Three of the arm's cylinders need an end piece that guides the rod, seals it and stops the piston: 180 a year.

Datum is the plane where the piston stops. The tube has a honed 55 bore up to 10, a cone to 15, then an M60 × 1.5 thread to its end at 33. It is 65 outside. An oil port ends 2 short of the datum. The rod is chromed, 29.94 in diameter: 0.06 under its nominal 30, as play in its guide.

Use these seals: rod seal 30 × 36 × 6.3, wiper 30 × 38 × 6, O-ring 50 × 2.5 and a back-up ring 51 × 55 × 1.4. Pressure is 19 MPa, and the piston can land with 45 kN. Dust outside is heavy, and people will service it with a pin spanner.

Because the rod slides directly in this piece, it is made of ductile iron, which runs well on chrome and needs no separate bush. It is turned from continuously cast bar.

From the inside out, a 54.9 mm pilot fits the honed bore. Its groove, from 3.4 to 8.0 mm, holds the O-ring with the back-up ring on the air side, so pressure can't push the rubber into the gap. It stays short of the tube's cone at 10 mm.

The rod seal sits at 10 mm, 7 mm wide, and the wiper in the outer end, 5 mm deep. Between and before them the bore guides the rod over about 29 mm.

The thread engages for 11 mm. Under 45 kN, half its cylinder, π × 60 × 11 / 2 = 1,037 mm², shears at 43 MPa. A 65 mm collar, 8 mm thick, lands on the tube's end and has two 5 mm holes for the spanner.

The part in CadQuery (millimetres):

```python
"""Gland, along z from the cylinder's foot pin: the plane where the piston stops lies at z = 435, and the outer end toward +z."""

import math
import cadquery as cq


def polar(origin, length, angle):
    return origin[0] + length * math.cos(math.radians(angle)), origin[1] + length * math.sin(math.radians(angle))


LEAD_IN = 1
ROD = 30
BARREL_WALL = 5
CAP_NOSE = 43
PISTON_LENGTH = 50
GLAND_LENGTHS = (15, 18, 8)
GLAND_PITCH = 1.5
GLAND_STEP = 5
ROD_SEAL = (36, 7)
WIPER = (38, 5)
SPANNER_HOLE = (5, 6)
O_RING_GROOVE, BACK_UP_THICK = (2, 3.2), 1.4  # depth and width; the groove is wider by a back-up ring, which shuts the gap on the O-ring's air side


class Ram:
    def __init__(self, bore, stroke):
        self.bore = bore
        self.barrel = bore + 2 * BARREL_WALL
        self.gland_z = CAP_NOSE + PISTON_LENGTH + stroke
        self.end = self.gland_z + GLAND_LENGTHS[0] + GLAND_LENGTHS[1]


RAM = Ram(55, 342)


def turned(corners):
    """Half the section of a round piece through corners (diameter, z) or (diameter, z, chamfer)."""
    vertices = [cq.Vector(c[0] / 2, c[1]) for c in corners]
    points = []
    for i, c in enumerate(corners):
        if len(c) > 2:
            for neighbour in (vertices[i - 1], vertices[(i + 1) % len(vertices)]):
                points.append(vertices[i] + (neighbour - vertices[i]).normalized() * c[2])
        else:
            points.append(vertices[i])
    return cq.Workplane("XZ").polyline(points).close()


def circle_of(diameter, count=4, start=45):
    return [polar((0, 0), diameter / 2, start + k * 360 / count) for k in range(count)]


def gland_thread(size):
    """Diameter and pitch, and where the thread starts in the barrel."""
    return (size.bore + GLAND_STEP, GLAND_PITCH), size.end - GLAND_LENGTHS[1]


O_RING_Z, ROD_SEAL_Z = 5, 10  # from the gland's inner face; the O-ring and its back-up ring lie in the honed bore, short of the barrel's cone
BACK_UP_Z = O_RING_Z + O_RING_GROOVE[1] / 2
size = RAM

((thread, _), thread_z), start, end = gland_thread(size), size.gland_z, size.end + GLAND_LENGTHS[2]
pilot, groove, relief, seal = size.bore - 0.1, size.bore - 2 * O_RING_GROOVE[0], thread - 2.4, start + ROD_SEAL_Z
low, high = start + BACK_UP_Z - O_RING_GROOVE[1], start + BACK_UP_Z + BACK_UP_THICK
part = turned([(ROD, start, 0.5), (pilot, start, LEAD_IN), (pilot, low), (groove, low), (groove, high), (pilot, high), (pilot, thread_z + 4),
               (thread, thread_z + 4, LEAD_IN), (thread, size.end - 3), (relief, size.end - 3), (relief, size.end), (size.barrel, size.end), (size.barrel, end, LEAD_IN),
               (WIPER[0], end, 0.5), (WIPER[0], end - WIPER[1]), (ROD, end - WIPER[1]), (ROD, seal + ROD_SEAL[1]), (ROD_SEAL[0], seal + ROD_SEAL[1]), (ROD_SEAL[0], seal), (ROD, seal)]
              ).revolve(360, (0, 0), (0, 1))
spanner_holes = (
    cq.Workplane("XY", origin=(0, 0, end))
    .pushPoints(circle_of(size.bore - 3, 2, 90))
    .circle(SPANNER_HOLE[0] / 2)
    .extrude(-SPANNER_HOLE[1])
)

result = part.cut(spanner_holes)
```
